One pin moves a model aircraft's landing leg and then locks it. It joins a lead screw, a fork on the leg and two fixed side plates.

From the mid-plane outward on each side: the fork's cheek runs from 7.5 to 12 mm and the plate from 13 to 17 mm. Both have slots 5.1 mm wide, in which the pin slides. The cheeks' slots are chamfered by 0.5 mm along their inner edges, which leaves room for a radius at the pin's steps. The cheeks also have to keep it centred. In the middle, square to the pin, sits a brass nut with a 6.03 mm shank, 7.5 mm long, and a 7.5 mm flange. The nut runs on an M4 screw, and its flange pushes toward the motor.

When the aircraft lands, the fork presses 834 N on the pin, shared by both cheeks, and the plates hold it. The screw may still be pulling with 242 N. There is grease, and some grit. We need 400 a year.

Each cheek presses 417 N at 9.75 mm and the plate answers at 15 mm, so landing bends the pin with 417 × 5.25 = 2,190 N mm. The screw's half pull adds 121 × 7.65 = 930 N mm. On 5 mm that is about 250 MPa, before the notch at the step. 42CrMo4 bar, yielding at 650 MPa, carries it; I round the step by 0.5 mm.

The ends are 5 mm for the 5.1 mm slots. At 35 mm overall the pin stands 0.5 mm past each plate, so its end chamfers lie outside the slots. Shoulders of 7.5 mm diameter run between the cheeks with 0.3 mm of total play and keep the pin centred.

The middle swells to 10 mm, to leave metal round the nut's 6 mm hole. A flat 8 mm spot face, 3.3 mm from the pin's axis, seats the flange. The pin is turned, cross-reamed and nickel-plated.

The part in FreeCAD (millimetres):

```python
"""Cross pin. The lock of the leg. Its shoulders run between the fork's cheeks, and its hub holds the nut."""

import FreeCAD as App
import Part
from FreeCAD import Vector

LEAD_IN = 0.3
CROSS_PIN_D = 5
CROSS_PIN_L = 35
CROSS_PIN_CHAMFER = 0.5
CROSS_PIN_ROOT_R = 0.5
CROSS_SHOULDER_D = 7.5
CROSS_SIDE_PLAY = 0.3  # of the two shoulders between the fork's cheeks
CROSS_HUB_D, CROSS_HUB_L = 10, 9
NUT_D = 6
NUT_SEAT_D, NUT_SEAT = 8, 3.3  # spot face for the flange, and its distance from the pin's axis
TRUNNION_W = 24
CHEEK_T = 4.5  # the fork is hollowed from below
FORK_INSIDE = TRUNNION_W - 2 * CHEEK_T


def section(points):
    """The half section of a turned piece, from (radius, height) points."""
    corners = [Vector(x, 0, z) for x, z in points]
    return Part.Face(Part.makePolygon(corners + corners[:1]))


pin, collar, hub = CROSS_PIN_D / 2, CROSS_SHOULDER_D / 2, CROSS_HUB_D / 2
end, shoulder = CROSS_PIN_L / 2, (FORK_INSIDE - CROSS_SIDE_PLAY) / 2
half = [(0, end), (pin - CROSS_PIN_CHAMFER, end), (pin, end - CROSS_PIN_CHAMFER), (pin, shoulder), (collar - LEAD_IN, shoulder), (collar, shoulder - LEAD_IN),
        (collar, CROSS_HUB_L / 2 + hub - collar), (hub, CROSS_HUB_L / 2)]
cross_pin = section(half + [(x, -z) for x, z in reversed(half)]).revolve(Vector(0, 0, 0), Vector(0, 0, 1), 360)
roots = [edge for edge in cross_pin.Edges if isinstance(edge.Curve, Part.Circle)
         and abs(edge.Curve.Radius - pin) + abs(abs(edge.Curve.Center.z) - shoulder) < 0.01]
cross_pin = cross_pin.makeFillet(CROSS_PIN_ROOT_R, roots)

seat = Vector(NUT_SEAT, 0, 0)
cross_pin = cross_pin.cut(Part.makeCylinder(NUT_SEAT_D / 2, hub, seat, Vector(1, 0, 0)))
cross_pin = cross_pin.cut(Part.makeCylinder(NUT_D / 2, CROSS_HUB_D, seat, Vector(-1, 0, 0)))
cross_pin = cross_pin.cut(Part.makeCone(NUT_D / 2 + LEAD_IN, NUT_D / 2, LEAD_IN, seat, Vector(-1, 0, 0)))

result = cross_pin
Part.show(result)
```
